- Function: the fixed pin that a drone arm's latch hooks onto. It must also set how tightly the latch closes.
- Datum: middle of the fork, along the pin's axis.
- Fork: two nylon cheeks, each from 12.9 to 17 mm from the middle. One has a 4.97 mm hole, the other a 2.97 mm hole, in line. Beyond each cheek is a pocket 3 mm deep.
- Hook: aluminium, 8 mm wide, in the middle. It slides onto the pin at each closing.
- Setting: the contact must move 0.4 mm each way along the arm, be set from outside at assembly, then stay put and allow resetting.
- Load: 110 N from the arm's weight, 910 N at a hard touchdown.
- Outdoors, wet at times.
- 2,000 a year.

An eccentric gives the setting without another part. The pin has a 3 mm tip, a 4 mm cam set 0.4 mm off the axis, and a 5 mm body. The cam's far side is 2.4 mm from the axis, so it passes the 4.97 mm hole, and the whole pin goes in from one side.

The cam is 18 mm long and covers the hook's full width. A slot 0.8 mm wide and 1 mm deep turns the pin while its knurled end is still out of the cheek. The body is 0.03 mm tight in its hole, even while it is turned. Pressed home, the knurl on its last 3 mm bites into the nylon and keeps the angle. The tip stands 2 mm out of the far cheek, where it can be driven back.

At 910 N the bending stress in the cam is about 910 / 4 × 21.7 / 6.28 = 790 MPa, with the pin taken as borne at the cheeks' inner faces. Soft stainless would bend, so 420 is turned, hardened and ground; that also resists the hook's rubbing.

CAD program (FreeCAD, mm):

```python
"""Catch pin. Hardened. With its knurl still out of the cheek it is turned until the shut latch lies level, and then pressed home; driven back, it can be set again. The knurl, on the body's last 3 mm, isn't modelled. The origin is the tip's free end, 19 mm from the middle of the fork; +Z runs toward the slot."""

import FreeCAD as App
import Part
from FreeCAD import Vector

PIN_CHAMFER = 0.3
CATCH_PIN = (5, 36)
CATCH_TIP, CATCH_CAM, CATCH_THROW, CATCH_SLOT = (3, 7), (4, 18), 0.4, (0.8, 1)  # the hook bears on an eccentric, which is turned to set the lock
CATCH_CAM_END = CATCH_TIP[1] + CATCH_CAM[1]

tip = Part.makeCylinder(CATCH_TIP[0] / 2, CATCH_TIP[1])
cam = Part.makeCylinder(CATCH_CAM[0] / 2, CATCH_CAM[1], Vector(CATCH_THROW, 0, CATCH_TIP[1]))
body = Part.makeCylinder(CATCH_PIN[0] / 2, CATCH_PIN[1] - CATCH_CAM_END, Vector(0, 0, CATCH_CAM_END))
pin = tip.multiFuse([cam, body]).removeSplitter()

ends = [e for e in pin.Edges
        if e.BoundBox.ZMax < 0.01 or e.BoundBox.ZMin > CATCH_PIN[1] - 0.01]
pin = pin.makeChamfer(PIN_CHAMFER, ends)

# for a screwdriver
slot = Part.makeBox(2 * CATCH_PIN[0], CATCH_SLOT[0], CATCH_SLOT[1],
                    Vector(-CATCH_PIN[0], -CATCH_SLOT[0] / 2, CATCH_PIN[1] - CATCH_SLOT[1]))
pin = pin.cut(slot)

result = pin
Part.show(result)
```
